- Job: close the top, back and bottom of a cabinet power supply and let warm air rise through it.
- Datum: x from the centre, y back from the front face, z up from the underside.
- Side walls: outer faces at x = ±30. Their edges carry this part at z = 0.8 and 123.2, and their rear flanges at y = 112.2. The walls turn into those flanges over a 4 mm outer radius.
- M3 nuts in the walls: x = ±23.3, y = 34.2, top and bottom; at the back x = ±22.3, z = 22 and 72.
- The front panel's slanted corners end near y = 7. The part goes on from behind.
- A rail foot is clamped against the back and carries the 1.04 kg unit.
- Heat: up to 41 W inside. The air space starts behind a board at y = 31.4.
- IP20; touchable metal must be earthed. 30,000 a year.

The part must span three sides, pass air and clamp flat under a rail foot. One U of 0.8 mm DC01 steel does this, and 30,000 a year pays for a progressive die.

- **Bends:** the inner radius is 1.2, one and a half thicknesses.
- **Vents:** top and bottom each have 67 holes of 5.5 mm in staggered rows, and four 30 × 3 slots. That opens about 1,940 mm² at each end. The widest is 5.5 across, against the 12.5 mm that IP20 allows, and the field starts at y = 36, behind the board.
- **Back:** it narrows from 60 to 53 mm, so that it lies on the flat of the flanges and leaves all but 0.5 mm of the walls' rounded corners free.
- **Holes:** eight 3.4 mm holes meet the M3 nuts and allow for folding error.
- **Finish:** black paint. The top and bottom screws have serrated heads, which bite through it to earth the cover.

The front edge of the top has a notch 41 wide and 3 deep.

The model, in CadQuery:

```python
"""Cover."""

import cadquery as cq

WIDTH, HEIGHT, DEPTH, CHAMFER = 60, 124, 113, 7.3
SIDE = WIDTH / 2
COVER_T = 0.8
COVER_R = 1.2
WALL_BACK = DEPTH - COVER_T
LUG_Y = 34.2
LUG_X = 23.3
M3_CLEAR = 3.4
VENT_D, VENT_Y, VENT_PITCH, VENT_ROW, VENT_COUNT, VENT_ROWS = 5.5, 39, 7.3, 5.7, 10, 7
LOUVRE_X, LOUVRE_YS, LOUVRE_L, LOUVRE_W = 24.5, (54, 90), 30, 3
NOTCH_W, NOTCH_D, BACK_W, CORNER_Y = 41, 3, 53, 108
BACK_SCREWS = [(x, z) for z in (22, 72) for x in (-22.3, 22.3)]


def both_sides(right):
    return right + [(-x, y) for x, y in reversed(right)]


VENTS = [((row - VENT_ROWS // 2) * VENT_ROW, VENT_Y + (k + row % 2 / 2) * VENT_PITCH) for row in range(VENT_ROWS) for k in range(VENT_COUNT - row % 2)]
LOUVRES = [(x, y) for x in (-LOUVRE_X, LOUVRE_X) for y in LOUVRE_YS]
COVER_SIDE = [(SIDE, CHAMFER), (SIDE, CORNER_Y - 1.5), (BACK_W / 2, CORNER_Y + 2)]

inside = (
    cq.Workplane("XY", origin=(0, 0, COVER_T))
    .box(WIDTH, WALL_BACK, HEIGHT - 2 * COVER_T, centered=(True, False, False))
    .edges("|X and >Y")
    .fillet(COVER_R)
)

plan = (
    cq.Workplane("XY")
    .polyline(both_sides(COVER_SIDE + [(BACK_W / 2, DEPTH + 1)]))
    .close()
    .pushPoints(VENTS)
    .circle(VENT_D / 2)
    .pushPoints(LOUVRES)
    .slot2D(LOUVRE_L, LOUVRE_W, 90)
    .pushPoints([(-LUG_X, LUG_Y), (LUG_X, LUG_Y)])
    .circle(M3_CLEAR / 2)
    .extrude(HEIGHT)
    .edges("|Z and <Y")
    .fillet(0.5)
)

notch = (
    cq.Workplane("XY", origin=(0, CHAMFER, HEIGHT - COVER_T))
    .box(NOTCH_W, NOTCH_D, COVER_T, centered=(True, False, False))
    .edges("|Z and >Y")
    .fillet(0.5)
)

back_holes = (
    cq.Workplane("XZ", origin=(0, DEPTH, 0))
    .pushPoints(BACK_SCREWS)
    .circle(M3_CLEAR / 2)
    .extrude(2 * COVER_T)
)

cover = (
    cq.Workplane("XY", origin=(0, CHAMFER, 0))
    .box(WIDTH, DEPTH - CHAMFER, HEIGHT, centered=(True, False, False))
    .edges("|X and >Y")
    .fillet(COVER_R + COVER_T)
    .cut(inside)
    .intersect(plan)
    .cut(notch)
    .cut(back_holes)
)

result = cover
```
